This plate hangs a token-dropping magnet under the 3 mm deck of a robot car and closes the magnet's housing. With z 0 on its top face, 0.5 mm below the deck, and x from its middle, the deck offers two slots, 2.2 × 6 mm, at x ±4.25. The magnet, 15 mm across, has its back at z −3.3 and an M3 thread 4.5 mm deep there, at x 11.8. The housing meets the plate at z −1.3: 42 mm long, 20 wide, 22.4 wide beyond x −5, with 1.3 mm walls. A twin lead, 1.5 mm high, lies in an open notch of the housing, 2.9 mm wide at z −1.3 and 2.6 at its bottom, at x −11, y 10, with the notch's bottom at z −5.65, and must not pull out. The magnet pulls down with up to 1 N, and a crash adds 2.6 N sideways through the housing. Make 10,000 a year.

The downward pull comes through the magnet's thread, so I start there. An 8.4 mm boss reaches down to the magnet's back, and an M3 × 5 screw from above enters the thread by 3.9 mm. Its head sits in a 2.2 mm recess and stands 0.2 mm proud, inside the 0.5 mm gap to the deck.

The rest is a 1.3 mm ABS moulding. Two strips of foam tape, 30 × 5 mm, fill the gap and hold it: 1 N over 300 mm² is 0.0033 N/mm². The magnet pulls 11.8 mm from the strips' middle, which adds 11.8 / 1500 = 0.0079 N/mm² at their end, and the sum of 0.011 N/mm² is still very little. Tape alone could creep sideways, so two tabs, 1.6 × 5.4 mm, stand in the deck's slots. They are 3.2 mm high and stay 0.3 mm below the deck's top.

Underneath, a lip 1.2 mm deep centres the housing for cementing. A tongue comes down to z −4.35 and leaves 1.3 mm for the 1.5 mm lead, which is squeezed and held.

The part in CadQuery (millimetres):

```python
"""Magnet lid."""

import cadquery as cq

PLATE = 3


def corners(dx, dy, x=0):
    return [(x + sx * dx, sy * dy) for sx in (-1, 1) for sy in (-1, 1)]


RELEASE_SIZE, RELEASE_WALL, RELEASE_LID = (42, 20, 8), 1.3, 1.3
RELEASE_HEAD, RELEASE_STEP, RELEASE_CORNER = 22.4, -5, 2  # it is wider from the step outward
RELEASE_DIMPLES, RELEASE_DIMPLE = [(0, 0), *corners(18, 6.5)], (3, 0.2)
RELEASE_TAPE = (30, 5, 0.5)
TAB_X, TAB_SLOT, TAB_PLAY = 4.25, (2.2, 6), 0.6  # two tabs locate it in the deck's slots, the narrowest that the laser cuts
MAGNET_X = 11.8
MAGNET_H = 5
MAGNET_PROUD, MAGNET_SCREW_Z = 0.3, -2.2
RELEASE_LEAD, LEAD_NOTCH = (-11, 10, -5), (2.6, 1.3)

_, width, height = RELEASE_SIZE
end, tail, head, cut = RELEASE_SIZE[0] / 2, RELEASE_SIZE[1] / 2, RELEASE_HEAD / 2, RELEASE_CORNER
half = [(-end, tail - cut), (cut - end, tail), (RELEASE_STEP, tail), (RELEASE_STEP + head - tail, head), (end - cut, head), (end, head - cut)]
seam = cq.Workplane("XY", origin=(0, 0, -RELEASE_LID))


def mirrored(points):
    """A closed outline from its upper half."""
    return [(x, -y) for x, y in points] + points[::-1]


def release_outline(inset):
    """The module seen from above, at the seam under its lid."""
    return seam.polyline(mirrored(half)).close().offset2D(-inset, "intersection")


# the narrow tail and the wide head, each convex, run into each other
tail_part = seam.polyline(mirrored(half[:2] + [(0, tail)])).close().extrude(RELEASE_LID, taper=20)
head_part = (
    seam.polyline([(RELEASE_STEP - tail, 0)] + mirrored(half[3:]))
    .close()
    .extrude(RELEASE_LID, taper=20)
)

# lip that locates the case
lip = release_outline(RELEASE_WALL + 0.15).extrude(-1.2).cut(release_outline(RELEASE_WALL + 1.4).extrude(-1.2))

# grips the lead in its notch
tongue = (
    seam.center(RELEASE_LEAD[0], width / 2 - 1)
    .rect(LEAD_NOTCH[0], 1.8)
    .extrude(RELEASE_LEAD[2] + LEAD_NOTCH[1] / 2 + RELEASE_LID, taper=2)
)

boss = (
    seam.center(MAGNET_X, 0)
    .circle(8.4 / 2)
    .extrude(RELEASE_LID - height - MAGNET_PROUD + MAGNET_H)
)

tabs = (
    cq.Workplane("XY")
    .pushPoints([(s * TAB_X, 0) for s in (-1, 1)])
    .rect(*[size - TAB_PLAY for size in TAB_SLOT])
    .extrude(RELEASE_TAPE[2] + PLATE - 0.3)
)

lid = (
    tail_part.union(head_part)
    .union(lip)
    .union(tongue)
    .union(boss)
    .faces(">Z")
    .workplane(origin=(0, 0, 0))
    .pushPoints(RELEASE_DIMPLES)
    .circle(RELEASE_DIMPLE[0] / 2)
    .cutBlind(-RELEASE_DIMPLE[1])
    .faces(">Z")
    .workplane(origin=(0, 0, 0))
    .pushPoints([(MAGNET_X, 0)])
    .cboreHole(3.2, 6, -MAGNET_SCREW_Z)
    .union(tabs)
)

result = lid
```
